The elbow motor of a robot turns a bought reducer through this gear, which leaves the joint together with the motor. All lengths start at the motor's flange.

1. The shaft is 19 mm in diameter, from a 22 mm shoulder at 4 mm to its end at 24 mm. Its 6 mm key stands 12.1 mm from the axis and ends at 23 mm.
2. A hexagon nut on the shaft's end stud, 14 mm across flats, reaches 42 mm and has an M5 thread in its outer end.
3. The gear drives three wheels of 63 teeth, module 1, 20°, whose axes lie 40.5 mm from the motor's. Their teeth are at 60 to 68 mm. From 69 mm on, the reducer leaves only a 24 mm bore round the motor's axis.
4. It enters through a 48 mm opening.
5. It carries 9 N m at the peak, up to 4,600 rpm, in grease.
6. One to a robot, 3,000 a year.

The teeth have to work some 35 mm beyond the end of the shaft, so the gear becomes a long sleeve with a small toothed head. The centres fix 18 teeth. I make them 10 mm wide, from 59 to 69 mm, to overlap the wheels by 1 mm each side.

The 19 mm bore swallows shaft and nut and ends at 42 mm. An M5 screw down a 5.5 mm hole pulls that floor onto the nut, and the key takes the torque. Because the keyway is blind, a 7 mm cross hole at its end lets the slotting tool run out.

Outside, the sleeve steps from 32 to 24 mm and then to a 15 mm neck, 14 mm long. A 50 mm hob needs 13.9 mm there to leave the teeth without touching the sleeve. The neck sees only 14 MPa of torsion.

Three wheels share 1,000 N of tooth force, about 135 MPa at each tooth. 16MnCr5, case hardened with a ground bore, suits that.

CAD program (build123d, mm):

```python
"""J3 input gear."""

from math import acos, atan2, cos, degrees, hypot, pi, radians, sin, tan
from typing import NamedTuple
from build123d import *

CENTRE = (0, 0)
LEAD_IN = 0.5
PLAY = 0.04  # a pilot or sliding seat is so much under its bore
BACKLASH = 0.05  # of the module, off each tooth
RAMP = (1.2, 2.8)  # the cone of 23 degrees that leads a lip seal onto its track: height, length
PITCH = {3: 0.5, 4: 0.7, 5: 0.8, 6: 1, 8: 1.25, 10: 1.5, 12: 1.75, 16: 2}
CLEAR = {3: 3.4, 4: 4.5, 5: 5.5, 6: 6.6, 8: 9, 10: 11, 12: 13.5, 16: 18}
WAYS = {"+X": (1, 0, 0), "-X": (-1, 0, 0), "+Y": (0, 1, 0), "-Y": (0, -1, 0), "+Z": (0, 0, 1), "-Z": (0, 0, -1)}


def point(way, h, at=CENTRE):
    """The point at h on the axis that way names; at gives the other two coordinates, in the order x, y, z."""
    u, v = at
    return {"X": Vector(h, u, v), "Y": Vector(u, h, v), "Z": Vector(u, v, h)}[way[-1]]


def on(way, h, at=CENTRE):
    """A place at that point whose z looks along way."""
    return Plane(point(way, h, at), x_dir=(0, 1, 0) if way[1] == "X" else (1, 0, 0), z_dir=WAYS[way]).location


def polar(r, angle, at=CENTRE):
    return (at[0] + r * cos(radians(angle)), at[1] + r * sin(radians(angle)))


def circle_of(count, r, start=0, at=CENTRE):
    return [polar(r, start + 360 * k / count, at) for k in range(count)]


def corners(*points):
    """An outline from its corners (u, v, radius), anticlockwise. An outline is the list of its arcs' circles; hollow ones are negative."""
    circles = []
    for before, (u, v, r), after in zip(points[-1:] + points[:-1], points, points[1:] + points[:1]):
        a, b = (Vector(p[0] - u, p[1] - v).normalized() for p in (before, after))
        centre = Vector(u, v) + (a + b).normalized() * (r / sin(acos(a.dot(b)) / 2))
        circles.append((centre.X, centre.Y, r if b.cross(a).Z > 0 else -r))
    return circles


def oblong(u0, v0, u1, v1, r):
    return corners((u0, v0, r), (u1, v0, r), (u1, v1, r), (u0, v1, r))


def arcs_of(outline):
    """Start, middle and end of each arc; tangents join them."""
    normals = [degrees(atan2(b[1] - a[1], b[0] - a[0]) - acos((a[2] - b[2]) / hypot(b[0] - a[0], b[1] - a[1])))
               for a, b in zip(outline, outline[1:] + outline[:1])]
    arcs = []
    for k, (u, v, r) in enumerate(outline):
        sweep_angle = (normals[k] - normals[k - 1]) % 360 - (360 if r < 0 else 0)
        arcs.append([polar(r, normals[k - 1] + sweep_angle * share, (u, v)) for share in (0, 0.5, 1)])
    return arcs


def face_at(axis, h, outline):
    arcs = [[point(axis, h, p) for p in arc] for arc in arcs_of(outline)]
    edges = []
    for (_, _, r), arc, following in zip(outline, arcs, arcs[1:] + arcs[:1]):
        edges += [Edge.make_three_point_arc(*arc)] if r else []
        edges.append(Edge.make_line(arc[2], following[0]))
    return Face(Wire(edges))


def prism(axis, outline, low, high):
    if len(outline) == 1:
        return rod(axis, 2 * outline[0][2], low, high, outline[0][:2])
    return Solid.extrude(face_at(axis, low, outline), point(axis, high - low))


def revolved(profile, axis="Z", at=CENTRE):
    """A body of revolution from the corners (r, h) or (r, h, radius) of its section."""
    with BuildPart() as body:
        with BuildSketch(Plane.XZ) as section:
            with BuildLine():
                Polyline(*[p[:2] for p in profile], close=True)
            make_face()
            for r, h, radius in (p for p in profile if len(p) == 3):
                fillet(section.vertices().sort_by_distance((r, h, 0))[0], radius)
        revolve(axis=Axis.Z)
    return body.part.moved(on("+" + axis, 0, at))


def rod(axis, d, low, high, at=CENTRE):
    return Solid.make_cylinder(d / 2, high - low, Plane(on("+" + axis, low, at)))


def cut(*bodies):
    add(list(bodies), mode=Mode.SUBTRACT)


class Round(NamedTuple):
    """A turned shape along z from start: steps (diameter, to z) outside and inside. Every outer corner but the teeth's end at the neck has a lead-in, and the top of a seal's track a ramp."""
    start: float
    outside: list
    inside: list = []
    lead: float = LEAD_IN
    track: float = 0
    ramp: tuple = RAMP

    def side(self, sign):
        steps = self.outside if sign > 0 else self.inside or [(0, self.outside[-1][1])]
        sizes, points, z = [sign * d / 2 for d, _ in steps], [], self.start
        crest = sizes.index(max(sizes))
        for k, (d, end) in enumerate(steps):
            rise = sizes[k] - sizes[k - 1] if 0 < k <= crest else 9 * (k == 0)
            fall = sizes[k] - sizes[k + 1] if crest <= k < len(steps) - 1 else 9 * (k == len(steps) - 1)
            a, b = (min(self.lead, step) if d and step > 0 else 0 for step in (rise, fall))
            b, long = self.ramp if sign > 0 and d == self.track else (b, b)
            points += [(d / 2 - sign * a, z), (d / 2, z + a), (d / 2, end - long), (d / 2 - sign * b, end)]
            z = end
        return [p for k, p in enumerate(points) if k == 0 or hypot(p[0] - points[k - 1][0], p[1] - points[k - 1][1]) > 1e-6]

    def body(self):
        return revolved(self.side(1) + self.side(-1)[::-1])


class Holes(NamedTuple):
    """Holes into the face at h. kind: drill, ream, tap (depth is the thread's) or sink (flat floor).
    Blind ones end in the drill's point."""
    way: str
    h: float
    places: list
    d: float
    depth: float
    kind: str = "drill"
    fine: float = 0

    def pitch(self):
        return self.fine or PITCH[self.d]

    def drilled(self):
        """Diameter and full depth of the drill."""
        if self.kind == "tap":
            return round(self.d - self.pitch() + 0.01, 1), self.depth + 2 * self.pitch()
        return round(self.d - 0.2 * (self.kind == "ream"), 1), self.depth + (self.kind == "ream")

    def bodies(self):
        d, depth = self.drilled()
        tip = 0 if self.kind == "sink" else d / 2 * tan(radians(20))
        hole = revolved(list(dict.fromkeys([(0, 0), (self.d / 2, 0), (self.d / 2, -self.depth), (d / 2, -self.depth), (d / 2, -depth), (0, -depth - tip)])))
        return [hole.moved(on(self.way, self.h, at)) for at in self.places]


class Teeth(NamedTuple):
    """Involute teeth of 20 degrees between two heights; one stands on +x."""
    module: float
    count: int
    low: float
    high: float

    def tip_d(self):
        return self.module * (self.count + 2)

    def gaps(self):
        pitch_r, pressure = self.module * self.count / 2, radians(20)
        base_r, root_r, tip_r = pitch_r * cos(pressure), pitch_r - 1.25 * self.module, pitch_r + 1.1 * self.module

        def half_tooth(r):
            roll = acos(min(base_r / r, 1))
            return degrees((pi / 2 - BACKLASH) * self.module / (2 * pitch_r) + tan(pressure) - pressure - tan(roll) + roll)

        start_r = max(base_r, root_r)
        radii, edges = (start_r, (start_r + pitch_r + tip_r) / 3, tip_r), []
        for k in range(self.count):
            def at(r, side, tooth=k):
                return Vector(*polar(r, 360 * tooth / self.count + side * half_tooth(r)), self.low)
            for side in (-1, 1):
                edges.append(Edge.make_three_point_arc(*[at(r, side) for r in radii]))
                edges += [Edge.make_line(at(root_r, side), at(start_r, side))] if start_r > root_r else []
            edges += [Edge.make_line(at(tip_r, -1), at(tip_r, 1)), Edge.make_line(at(root_r, 1), at(root_r, -1, k + 1))]
        return Solid.extrude(Face(Wire.make_circle(tip_r + 1, Plane.XY.offset(self.low)), [Wire(edges)]), (0, 0, self.high - self.low))


class Keyway(NamedTuple):
    """A slot toward +x that reaches so far from the axis."""
    w: float
    reach: float
    low: float
    high: float

    def body(self):
        return prism("Z", oblong(0, -self.w / 2, self.reach, self.w / 2, 0), self.low, self.high)

    def key(self, low, high):
        return Keyway(self.w - PLAY, self.reach - 0.2, low, high).body()


def machine(features):
    for feature in features:
        cut(*feature.bodies())


class Motor(NamedTuple):
    """The flange lies on z = 0, the shaft points to +z and the socket to +x."""
    name: str
    rating: str
    frame: float
    pilot: float
    bolt_circle: float
    bolt: int
    flange_t: float
    ends: tuple  # of stator, brake and encoder, behind the flange
    shaft: float
    shaft_l: float
    keyway: Keyway
    grams: float

    def bolts(self, at=CENTRE):
        return circle_of(4, self.bolt_circle / 2, 45, at)

    def section(self, corner):
        a, b = self.frame / 2, self.frame * (0.5 - corner)
        return corners(*[(u, v, 2) for u, v in ((a, -b), (a, b), (b, a), (-b, a), (-a, b), (-a, -b), (-b, -a), (b, -a))])

    def encoder_d(self):
        return min(82, self.frame - 6)

    def lead(self):
        """Where the cable of phases and brake leaves its keyed plug, and which way."""
        if self.frame < 100:
            return (self.frame / 2 + 6, 0, 8 - self.ends[0]), (0, 0, -1)
        return (self.frame / 2 + 14, 32, 18 - self.ends[0]), (0, 1, 0)

    def encoder_lead(self):
        if self.frame < 100:
            return (self.frame / 2 + 2, 12, 6 - self.ends[2]), (0, 0, -1)
        return (self.encoder_d() / 2 + 12, 20, 16 - self.ends[2]), (0, 1, 0)


SHAFT_L = 24
ELBOW_MOTOR = Motor("Elbow motor", "1 kW, 4 N m, 4600 rpm at most", 100, 95, 115, 8, 12, (104, 138, 168), 19, SHAFT_L, Keyway(6, 12.3, 5, 27), 5400)


class Reducer(NamedTuple):
    """The carrier's output face lies on z = 0. Behind its flange, foot thick, follow two discs, the hold flange and the crank gears."""
    name: str
    rating: str
    case: Round
    carrier_d: float
    bore: float
    foot: float
    pins: int
    pin_circle: float
    pin_d: float
    throw: float
    module: float
    sun: int
    planet: int
    cam_d: float
    case_bolt: int
    case_bolts: list
    output_bolt: int
    output_r: float

    def cranks(self, start=0):
        return circle_of(3, self.module * (self.sun + self.planet) / 2, start)

    def output_bolts(self, at=CENTRE):
        return [p for start in (36, 60, 84) for p in circle_of(3, self.output_r, start, at)]

    def disc_z(self, k):
        return self.foot + 0.55 + k * (DISC_T + 0.1)

    def pilot_d(self):
        return round(self.case.outside[-1][0])

    def face_z(self):
        return self.case.outside[-2][1]

    def ratio(self):
        return 1 + self.pins * self.planet / self.sun

    def races(self, play):
        """The two rows of main bearing balls, as ridges on the carrier."""
        r = self.carrier_d / 2
        return [revolved([(r - 1, z - 4.5 - play), (r + 3.5 + play, z), (r - 1, z + 4.5 + play)]) for z in (self.foot - 5, self.foot + 29)]


DISC_T = 10.9
J3_REDUCER = Reducer("J3", "490 N m", Round(7, [(156, 24), (188, 44), (156 - PLAY, 61)]), 126,
                     24, 26, 40, 136, 5, 1, 1, 18, 63, 28, 6, circle_of(12, 86.5, 15), 10, 51)


class Gear(NamedTuple):
    blank: Round
    rows: list
    keyway: Keyway = None
    cuts: list = []

    def body(self):
        with BuildPart() as gear:
            add(self.blank.body())
            cut(*[row.gaps() for row in self.rows])
            if self.keyway:
                cut(self.keyway.body())
            machine(self.cuts)
        return gear.part


def motor_gear(motor, outside, row):
    """A sleeve over shaft and draw nut. Its blind keyway ends in a cross hole, into which the slotting tool runs out."""
    relief = Holes("+X", outside[0][0] / 2, [(0, motor.keyway.high)], motor.keyway.w + 1, 9)
    return Gear(Round(5, outside, [(motor.shaft, NUT_TOP), (CLEAR[5], row.high)]), [row], motor.keyway, [relief])


DRAW_NUT_L = 18
NUT_TOP = SHAFT_L + DRAW_NUT_L


def input_gear(motor, reducer):
    """The sleeve steps down to a neck, clear of a hob of 50 that runs out of the sun's teeth."""
    row = Teeth(reducer.module, reducer.sun, 59, 69)
    neck = int(row.module * (row.count - 2.5))
    return motor_gear(motor, [(motor.shaft + 13, 33), (motor.shaft + 5, NUT_TOP + 3), (neck, row.low), (row.tip_d(), row.high)], row)


J3_INPUT_GEAR = input_gear(ELBOW_MOTOR, J3_REDUCER)
blank = J3_INPUT_GEAR
cuts = ()

with BuildPart() as piece:
    add(blank.body())
    machine(cuts)

result = piece.part
```
